Each of a guard's two rear doors is 906 mm high and weighs about 9 kg, and has one of these uprights on either side, 48 a year in all. Two crossbars, 40 mm square, butt against it with their centre lines 20 mm from its ends. An M8 button-head screw in each crossbar's end, with a 14 mm head and a 5 mm hexagon socket, is to hold it. A 5 mm pane in a glazing strip fills the door and needs a slot 8 mm wide. On the rear face come hinges, 275 mm above and below the middle, or a pull handle with screws 110 mm apart, and a magnet of 50 N keeps the door shut.

Slotted 40 x 40 mm aluminium profile does three jobs with one section: its inner slot holds the pane, its rear slot takes nuts for hinge or handle at any height, and the crossbars' screw heads slide in behind its lips. So a sawn length of 906 mm is almost the finished part.

The heads sit deep in the slot, where no key can turn them from inside the door. I drill a 7 mm hole right through the profile, 20 mm from each end. A 5 mm hexagon key measures 5.8 mm over its corners, passes from the outer side and tightens the screw. The lips then clamp the crossbar without any machined joint.

The two holes lie evenly about the middle and go all the way through, so the same piece serves as hinge side and handle side of both doors.

CAD program (build123d, mm):

```python
"""Door stile."""

from functools import cache
from build123d import *

BASE_W = 1200
BASE_D = 800
PROFILE, GROOVE_W, LIP, CORE_D, TOOL_HOLE_D, HEAD_HOLE_D = 40, 8.2, 4.5, 6.8, 7, 14.5  # 40 x 40, slot 8
GUARD_H, MID_BEAM_Z, DOOR_GAP, MEETING_GAP, SILL_SCREWS = 1100, 130, 2, 6, 480
GUARD_X = (BASE_W - PROFILE) / 2
UPRIGHT_L = GUARD_H - PROFILE
SIDE_L, REAR_L = BASE_D - 2 * PROFILE, BASE_W - 2 * PROFILE
DOOR_W, DOOR_H = (REAR_L - MEETING_GAP) / 2 - DOOR_GAP, UPRIGHT_L - MID_BEAM_Z - PROFILE / 2 - 2 * DOOR_GAP
DOOR_OPENING = (DOOR_W - 2 * PROFILE, DOOR_H - 2 * PROFILE)
HIGH = (Align.CENTER, Align.CENTER, Align.MAX)
UP = (0, 0, 1)
RIGHT = (1, 0, 0)
REAR = (0, 1, 0)
SIDES = (-1, 1)


def spot(x, y, z, way=UP):
    """A place whose z axis points along way: out of a hole, or toward a screw's head."""
    return Plane((x, y, z), x_dir=(0, way[0], 0) if way[0] else (-way[1] or 1, 0, 0), z_dir=way).location


def drilled(d, depth, places):
    with Locations(*places):
        Cylinder(d / 2, depth, align=HIGH, mode=Mode.SUBTRACT)


@cache
def profile_section():
    half = [(GROOVE_W / 2, 1), (GROOVE_W / 2, -LIP), (10, -LIP), (10, -7.4), (5.2, -12.2)]
    with BuildSketch() as section:
        RectangleRounded(PROFILE, PROFILE, 3)
        with PolarLocations(PROFILE / 2, 4):
            Polygon(*[(v, u) for u, v in half], *[(v, -u) for u, v in half[::-1]], align=None, mode=Mode.SUBTRACT)
        Circle(CORE_D / 2, mode=Mode.SUBTRACT)
        with GridLocations(31, 31, 2, 2):
            Rectangle(5, 5, mode=Mode.SUBTRACT)
    return section.sketch


def profile_holes(name):
    """A guard profile lies along z about its middle. Gives its length, and its end threads, key holes and screw-head holes as (diameter, depth, place, tapped)."""
    key = lambda z, way: spot(way[0] * PROFILE / 2, way[1] * PROFILE / 2, z, way)
    heads = [key(s * SILL_SCREWS / 2, REAR) for s in SIDES]
    length, ends, keys, heads = {
        "front upright": (UPRIGHT_L, [1], [key((PROFILE - UPRIGHT_L) / 2, REAR)], []),
        "rear upright": (UPRIGHT_L, [1], [key((PROFILE - UPRIGHT_L) / 2, way) for way in (REAR, RIGHT)] + [key(MID_BEAM_Z - UPRIGHT_L / 2, RIGHT)], []),
        "top beam": (BASE_W, [], [key(s * GUARD_X, way) for s in SIDES for way in (REAR, RIGHT)], []),
        "side beam": (SIDE_L, SIDES, [], []),
        "side sill": (SIDE_L, SIDES, [], heads),
        "rear beam": (REAR_L, SIDES, [], []),
        "rear sill": (REAR_L, SIDES, [], heads),
        "door stile": (DOOR_H, [], [key(s * (DOOR_H - PROFILE) / 2, RIGHT) for s in SIDES], []),
        "door bar": (DOOR_OPENING[0], SIDES, [], []),
    }[name]
    return length, [(8, 19, spot(0, 0, s * length / 2, (0, 0, s)), True) for s in ends] + [(TOOL_HOLE_D, PROFILE, p, False) for p in keys] + [(HEAD_HOLE_D, PROFILE - 9, p, False) for p in heads]


name = "door stile"

length, holes = profile_holes(name)
with BuildPart() as bar:
    extrude(profile_section(), amount=length / 2, both=True)
    for d, depth, place, _ in holes:
        drilled(d, depth, [place])

result = bar.part
```
